This part joins a drone's motor to its arm and roofs the speed controller below; 12,000 a year. Datum: rotor axis at x = 0, arm axis at z = 0.

The arm is a 35 mm tube that comes in along -x and ends at x = -45, with the 2 mm flange of a rubber bush on its end. The tube has a 4.1 mm hole in its top at x = -62, to keep the rotor upright. A lower cover holds the other half of the tube, with M3 threads at (-94, ±22), (-62, ±22) and (44, ±18.5). The cover's joint face is at z = -0.4, with a 1 mm silicone gasket on it round the drum, and its floor has a 2 mm drain hole.

The motor's foot, 54 mm across, stands at z = 21. It has a 28 mm spigot 3 mm long and four M4 threads on a 19 mm radius, at 45° to the arm. Three 12 AWG leads come down at y = 32. The controller is potted and 74 mm across, with its top at z = -3; its navigation lamps, 18 mm wide, stick out to x = 46. The rotor spins above z = 23, except for its shaft, which comes down through the spigot to z = 14.5 and carries a circlip that sweeps 18 mm.

Loads: 150 N up and 5 N m about the axis, in rain and pesticide mist.

The shape is a thin drum with half a tube clamp, which at 12,000 a year suits die casting in A380, painted against the mist. The drum is 84 mm across with a wall of 2 mm or a little more and 2° of draft outside, so it covers the controller. A nose 6 mm high runs out to x = 52 and roofs the lamps.

Apart from ten drilled screw holes, only the faces that set the motor's position are machined. The 3 mm deck is cast 0.4 mm high, then milled together with the 28 mm pilot bore in one set-up, which keeps them square.

The clamp is about 60 mm long. Tipping about its far end, thrust pulls the nearer pair of M3 screws with 150 x 103 / 41 = 377 N. One M3 tightened to 1 N m clamps with about 1.7 kN. The joint face is cut back 0.4 mm so that the clamp closes on the tube first. With the cover's 0.4 mm this leaves a gap of 0.8 mm, which the 1 mm gasket fills.

A cast peg enters the tube's hole and keeps the rotor upright. A 19 x 8 mm slot passes the motor leads. Rain can follow them in, so the controller has to be potted and the cover's drain kept open.

CAD program (CadQuery, mm):

```python
"""Motor mount."""

import cadquery as cq

CLEAR = {3: 3.4, 4: 4.5, 5: 5.5, 6: 6.6}  # ISO 273 medium
CAST_DRAFT = 2
CAST_STOCK = 0.4
OUTER_D = 35
MOUNT_R, MOUNT_WALL, DECK_Z, DECK_T = 42, 2, 21, 3
NOSE_X, NOSE_HALF, NOSE_H = 52, 24, 6
GRIP_X, TUBE_STOP_X, GRIP_WALL, GRIP_EAR, GRIP_GAP = -103, -43, 2.5, 10, 0.4
GRIP_SCREWS = [(x, y) for x in (-94, -62) for y in (-22, 22)]
NOSE_SCREWS = [(44, -18.5), (44, 18.5)]
PHASE_Y = 32
PEG_X, PEG_D = -62, 4  # a peg in the mount's seat enters the tube and keeps the rotor's axis upright
PILOT_D = 28


def drum(r, high, draft, edge):
    return cq.Workplane("XY").circle(r).extrude(high, taper=draft).faces(">Z").edges().fillet(edge)


def pad(x, length, width, radius, high, draft):
    """A drafted block with rounded corners, centred on (x, 0)."""
    profile = cq.Sketch().rect(length, width).vertices().fillet(radius)
    return cq.Workplane("XY", origin=(x, 0, 0)).placeSketch(profile).extrude(high, taper=draft)


def above_gap(body):
    """What is left of a body above the clamp's parting plane."""
    below = cq.Workplane("XY", origin=(0, 0, GRIP_GAP)).rect(400, 200).extrude(-40)
    return body.cut(below)


def grip_half():
    """The upper half of the clamp on the arm tube, before its seat is cut."""
    r = OUTER_D / 2 + GRIP_WALL
    bands = [p for x in range(-86, -66, 5) for p in ((x - 1.3, r), (x - 0.9, r + 2), (x + 0.9, r + 2), (x + 1.3, r))]
    barrel = (
        cq.Workplane("XZ")
        .polyline([(GRIP_X - 1, 0), (GRIP_X, r), *bands, (-34, r), (-34, 0)])
        .close()
        .revolve(360, (0, 0), (1, 0))
    )
    ears = (
        cq.Workplane("XY", origin=(0, 0, GRIP_GAP))
        .pushPoints([(x, 0) for x, y in GRIP_SCREWS if y > 0])
        .slot2D(2 * GRIP_SCREWS[1][1] + 8, 8, 90)
        .extrude(GRIP_EAR - GRIP_GAP, taper=CAST_DRAFT)
    )
    return above_gap(barrel).union(ears)


def grip_seat():
    return (
        cq.Workplane("XZ")
        .polyline([(GRIP_X - 2, 0), (GRIP_X - 2, OUTER_D / 2 + 1), (GRIP_X + 1, OUTER_D / 2), (TUBE_STOP_X, OUTER_D / 2),
                   (TUBE_STOP_X + 0.3, 14.5), (-30, 14.5), (-30, 0)])
        .close()
        .revolve(360, (0, 0), (1, 0))
    )


peg = (
    cq.Workplane("XZ", origin=(PEG_X, 0, OUTER_D / 2))
    .polyline([(0, -2), (PEG_D / 2 - 0.5, -2), (PEG_D / 2 - 0.08, -1.5), (PEG_D / 2 + 0.03, 0.5), (0, 0.5)])
    .close()
    .revolve(360, (0, 0), (0, 1))
)

mount = (
    drum(MOUNT_R, DECK_Z + CAST_STOCK, CAST_DRAFT, 1.5)
    .union(pad(NOSE_X / 2, NOSE_X, 2 * NOSE_HALF, 7, NOSE_H, CAST_DRAFT))
    .union(grip_half())
    .cut(drum(MOUNT_R - MOUNT_WALL, DECK_Z - DECK_T, 3, 1.5))
    .cut(pad(38, 17, 26, 2, NOSE_H - MOUNT_WALL, 5))
    .cut(grip_seat())
    .union(peg)
)
mount = above_gap(mount)

# way for the phase leads
openings = (
    cq.Workplane("XY", origin=(0, 0, DECK_Z - DECK_T))
    .moveTo(0, PHASE_Y)
    .slot2D(19, 8)
    .moveTo(0, 0)
    .circle(PILOT_D / 2 - 0.3)
    .extrude(DECK_T + 1, taper=5)
)
mount = mount.cut(openings)

# machining: deck face, pilot bore and screw holes
deck = cq.Workplane("XY", origin=(0, 0, DECK_Z))
grip_top = cq.Workplane("XY", origin=(0, 0, GRIP_EAR))
nose_top = cq.Workplane("XY", origin=(0, 0, NOSE_H))
mount = (
    mount.cut(deck.circle(MOUNT_R).extrude(1))
    .cut(deck.circle(PILOT_D / 2).extrude(-DECK_T))
    .cut(grip_top.pushPoints(GRIP_SCREWS).circle(CLEAR[3] / 2).extrude(-(GRIP_EAR + 2)))
    .cut(nose_top.pushPoints(NOSE_SCREWS).circle(CLEAR[3] / 2).extrude(-(NOSE_H + 2)))
    .cut(deck.polarArray(19, 45, 360, 4).circle(CLEAR[4] / 2).extrude(-(DECK_T + 2)))
)

result = mount
```
